Please design the iron core of the rotor for a two-pole induction motor: 250 W, 50 Hz, a nominal 2,900 rpm and 0.82 N m.

It turns inside a stator with a 64 mm bore, 40 mm long, with 24 slots. The air gap should be 0.25 to 0.5 mm all round. The shaft's seat measures 20.04 mm in diameter, and a 23 mm collar on the shaft stops the core at its front face.

The core also carries the rotor's conductors. These are aluminium, cast under pressure straight into the bare core, with no sleeve round its outside. Their end rings cover both end faces between 26 and 62.6 mm diameter, so every conductor must come out within that band.

The motor must start from any position without locking, and run without a strong torque ripple. Quantity is 6,000 a year.

An alternating field would drive eddy currents round a solid core. So it is a stack of 0.5 mm electrical steel sheets, stamped and interlocked, 80 of them for the 40 mm length. Stamping suits 6,000 a year.

The outside is 63.3 mm, which leaves a 0.35 mm air gap. The 20.00 mm bore is 0.04 mm smaller than the shaft's seat, so the core grips by shrinkage. At that radius the torque is only 0.82 / 0.010 = 82 N.

There are 20 slots against the stator's 24, since equal numbers would let the teeth lock at standstill. They twist by 15° over the length, one stator slot pitch, which evens out the torque.

Each slot widens outward, so the teeth between stay parallel, 3.7 mm wide, and carry the flux evenly. A 0.55 mm bridge closes each slot at the outside. It holds the molten aluminium in, and is still wider than the sheet is thick, so it can be punched.

CAD program (build123d, mm):

```python
"""Rotor core."""

from math import cos, radians, sin
from build123d import *

SHAFT_D = 20
CORE_L = 40
STATOR_BORE = 64
AIR_GAP = 0.35
SLOTS = 24
BARS = 20
SKEW = 360 / SLOTS
BAR_SLOT = (19.5, 28.5, 2.6)  # the centres of its round ends, and the outer end's radius
CUT = Mode.SUBTRACT


def polar(r, angle):
    return r * cos(radians(angle)), r * sin(radians(angle))


def pear(near, far, radius, flare):
    """Two round ends on the x axis, joined by flanks that flare toward the far one."""
    small = radius - (far - near) * sin(radians(flare))
    (u, v), (x, y) = polar(small, 90 + flare), polar(radius, 90 + flare)
    with BuildSketch() as shape:
        with BuildLine():
            ThreePointArc((near + u, v), (near - small, 0), (near + u, -v))
            ThreePointArc((far + x, y), (far + radius, 0), (far + x, -y))
            mirror(Line((near + u, v), (far + x, y)), Plane.XZ)
        make_face()
    return shape.sketch


def rotor_bars():
    """Between parallel teeth, skewed by one stator slot."""
    bar = Solid.extrude_linear_with_rotation(pear(*BAR_SLOT, 180 / BARS).face(), (0, 0, 0), (0, 0, CORE_L), SKEW)
    return [Rot(Z=360 * k / BARS) * bar for k in range(BARS)]


stock = 0

with BuildPart() as core:
    with BuildSketch():
        Circle(STATOR_BORE / 2 - AIR_GAP + stock)
        Circle(SHAFT_D / 2 - stock, mode=CUT)
    extrude(amount=CORE_L)
    add(rotor_bars(), mode=CUT)

result = core.part
```
